The sloping top of a blast cabinet holds the window. It rises rearward at 21°. Origin: middle of its front edge, x right, v up the slope, in mm. The shell is 860 wide and 600 along the slope. Front and rear panels offer 30 wide flanges underneath, with tape squeezed to 1 and seven M5, 129 apart, at v = 17 and 583. The left panel, 1.2 thick, laps over the same tape, with M5 15 below the top, ±70 and ±210 from mid-depth. On the right, door foam lands 6 to 21 below the top, level with the 25 wide side flanges of front and rear panel. Window, centred on v = 247: gasket 564 × 262 inside, M4 at (±82, ±162), (±246, ±162), (±315, ±97) from there. Glass and cover weigh 26 N. The view must be 500 × 220 or more. Grit inside; 3,000 a year.

A view of at least 500 × 220 mm and a tight seat on four sides shape this part. It is 1.2 mm DC01 steel, laser cut, folded and powder coated.

The opening is 556 × 252 mm. That is 4 to 5 mm inside the gasket all round, so the foam lies wholly on steel. It leaves 119 mm of sheet in front and 223 behind.

Only the two sides are folded down, by 25 mm. Front and rear stay flat, because the panels below bring their own flanges. The side folds are mitred at both ends to meet the flanges of those panels, so that the door foam gets one plane to press on. The left fold stands 2.2 mm inside the shell's outline, for the side panel and its tape.

The window's M4 screws pass through 6 mm holes, which gives 1 mm each way for the scatter of frame and glass.

The model, in FreeCAD:

```python
"""Roof."""

from math import cos, radians, sin, tan

import FreeCAD as App
import Part
from FreeCAD import Vector

SHEET = 1.2
BEND = 2 * SHEET  # what a square bend takes off a panel's edge
FLANGE = 25
CLEAR = {4: 4.5, 5: 6, 6: 7.5}  # clearance holes; M5 and M6 take up the scatter of the bends
LAP = 1
HALF_W, HALF_D = 430, 280
FRONT_Z = 1190
SLOPE = 21
ROOF_L = 2 * HALF_D / cos(radians(SLOPE))
ROOF = App.Placement(Vector(0, -HALF_D, FRONT_Z), App.Rotation(Vector(1, 0, 0), SLOPE))
ROOF_ROWS = (17, ROOF_L - 17)
WINDOW_UP = 247
WINDOW_IN = (556, 252)
WINDOW_BOLTS = [(x, y) for x in (-246, -82, 82, 246) for y in (-162, 162)] + [(x, y) for x in (-315, 315) for y in (-97, 97)]
ROOF_HOLE = 6


def roof_z(y):
    return FRONT_Z + (y + HALF_D) * tan(radians(SLOPE))


def setback(angle):
    """From the sharp corner on a blank's upper face to where the bend begins."""
    return 2 * SHEET * tan(radians(angle / 2))


def hole(at, d, axis=Vector(0, 0, 1), reach=8):
    return Part.makeCylinder(d / 2, 2 * reach, at - axis * reach, axis)


def cut_out(size, r, at=(0, 0), depth=10):
    corner = Vector(at[0] - size[0] / 2, at[1] - size[1] / 2, -depth)
    block = Part.makeBox(size[0], size[1], 2 * depth, corner)
    return block.makeFillet(r, [e for e in block.Edges if e.BoundBox.ZLength > depth])


x0, x1 = SHEET + LAP + BEND - HALF_W, HALF_W - BEND
y0, y1 = setback(90 - SLOPE), ROOF_L - setback(90 + SLOPE)
front, rear = ((FLANGE - BEND) * tan(radians(45 + s * SLOPE / 2)) for s in (-1, 1))


def point(x, z):
    return Vector(x, y0, z)


def bend(x, side, r):
    """A quarter turn down from the flat's edge at x."""
    k = r * sin(radians(45))
    return Part.Arc(point(x, r - BEND), point(x + side * k, k - BEND), point(x + side * r, -BEND)).toShape()


# the flat and its two bends
section = Part.Wire([
    Part.makeLine(point(x0, 0), point(x1, 0)),
    bend(x1, 1, BEND),
    Part.makeLine(point(x1 + BEND, -BEND), point(x1 + SHEET, -BEND)),
    bend(x1, 1, SHEET),
    Part.makeLine(point(x1, -SHEET), point(x0, -SHEET)),
    bend(x0, -1, SHEET),
    Part.makeLine(point(x0 - SHEET, -BEND), point(x0 - BEND, -BEND)),
    bend(x0, -1, BEND),
])
roof = Part.Face(section).extrude(Vector(0, y1 - y0, 0))

# the walls beyond the bends, their ends cut back
walls = []
for x in (x0 - BEND, x1 + SHEET):
    outline = Part.makePolygon([
        Vector(x, y0, -BEND),
        Vector(x, y1, -BEND),
        Vector(x, y1 - rear, -FLANGE),
        Vector(x, y0 + front, -FLANGE),
        Vector(x, y0, -BEND),
    ])
    walls.append(Part.Face(outline).extrude(Vector(SHEET, 0, 0)))
roof = roof.multiFuse(walls).removeSplitter()

# bolts to the front and rear, to the left panel, and to the window
cuts = [hole(Vector(x, y, 0), CLEAR[5]) for x in range(-387, 388, 129) for y in ROOF_ROWS]
for y in range(-210, 211, 140):
    at = ROOF.inverse().multVec(Vector(-HALF_W, y, roof_z(y) - 15))
    cuts.append(hole(at, CLEAR[5], Vector(1, 0, 0)))
cuts += [hole(Vector(x, WINDOW_UP + y, 0), ROOF_HOLE) for x, y in WINDOW_BOLTS]
cuts.append(cut_out(WINDOW_IN, 6, (0, WINDOW_UP)))

result = roof.cut(cuts)
Part.show(result)
```
